- An upright duct beside a robot's column. Station cables are clipped to its outside.
- Datum: the duct's axis, at the underside of the bracket from which it hangs.
- The bracket offers two M4 screws from above, at x = ±17, y = 10 mm. They reach 9.5 mm below the datum.
- The duct ends level with the column's lower end, 292.5 mm down.
- The column's face lies 87.5 mm from the axis, on the -x side.
- Two push-in clips with 3 mm stems sit 88 mm down: one on the face toward -y, at x = 8, and one on the face toward the column.
- Load: its own weight and the pull of a hand on the cable.
- Indoors, wiped wet.
- Needed: 500 a year.

A constant section with screws only at its end suits an extrusion. I choose 6063-T6, sawn to 292.5 mm and powder-coated. The section is 44 x 30 mm with 3 mm walls, which leaves 65 mm of air to the column.

Two round screw ports run down the inside corners at x = ±17, y = 10. They come with the extrusion, so the top end only needs M4 threads, 14 mm deep for screws that enter 9.5 mm. No flange or bracket has to be added. The lower end stays plain.

The two 3 mm clip holes go through one wall each, at the same height, so both are drilled from one stop.

CAD program (FreeCAD, mm):

```python
"""Cable duct. z = 0 is its lower end; the brief's datum, under the bracket, lies at z = 292.5."""

import FreeCAD as App
import Part
from FreeCAD import Vector

TAP_DRILL = {2.5: 2.05, 3: 2.5, 4: 3.3, 5: 4.2, 6: 5, 8: 6.8, 10: 8.5}
PORT_THREAD = 14  # depth of the M4 threads in the ports of extrusions
COLUMN_HEIGHT = 300
PLATE_STOCK = 20
PLATE_THICKNESS = PLATE_STOCK - 0.5  # ground flat on both faces
BRACKET_THICKNESS = 20
BRACKET_DROP = 7
DUCT_WIDTH = 44
DUCT_DEPTH = 30
DUCT_WALL = 3
DUCT_HOLE, DUCT_HOLE_DROP, DUCT_HOLE_SHIFT = 3, 88, 8
FOOT_LEVEL = COLUMN_HEIGHT + PLATE_THICKNESS


def drill(diameter, depth, place, way=Vector(0, 0, -1)):
    """A hole from the given place, down unless another way is given."""
    return Part.makeCylinder(diameter / 2, depth, place, way)


def duct_places(z=0):
    return [Vector(side * (DUCT_WIDTH / 2 - 5), DUCT_DEPTH / 2 - 5, z) for side in (-1, 1)]


def centred_box(width, depth, height):
    return Part.makeBox(width, depth, height, Vector(-width / 2, -depth / 2, 0))


DUCT_LENGTH = FOOT_LEVEL - BRACKET_DROP - BRACKET_THICKNESS


def duct_holes():
    """For cable clips, in the front and in the side toward the column."""
    z = DUCT_LENGTH - DUCT_HOLE_DROP
    return [
        drill(DUCT_HOLE, DUCT_WALL, Vector(DUCT_HOLE_SHIFT, -DUCT_DEPTH / 2, z), Vector(0, 1, 0)),
        drill(DUCT_HOLE, DUCT_WALL, Vector(-DUCT_WIDTH / 2, 0, z), Vector(1, 0, 0)),
    ]


duct = centred_box(DUCT_WIDTH, DUCT_DEPTH, DUCT_LENGTH)
duct = duct.makeFillet(2, [e for e in duct.Edges if e.BoundBox.ZLength > DUCT_LENGTH / 2])

cavity = centred_box(DUCT_WIDTH - 2 * DUCT_WALL, DUCT_DEPTH - 2 * DUCT_WALL, DUCT_LENGTH)
for place in duct_places():  # screw ports
    cavity = cavity.cut(Part.makeCylinder(4.5, DUCT_LENGTH, place))
duct = duct.cut(cavity)

for place in duct_places(DUCT_LENGTH):
    duct = duct.cut(drill(TAP_DRILL[4], DUCT_LENGTH, place))
    duct = duct.cut(drill(4, PORT_THREAD, place))
for hole in duct_holes():
    duct = duct.cut(hole)

result = duct.removeSplitter()
Part.show(result)
```
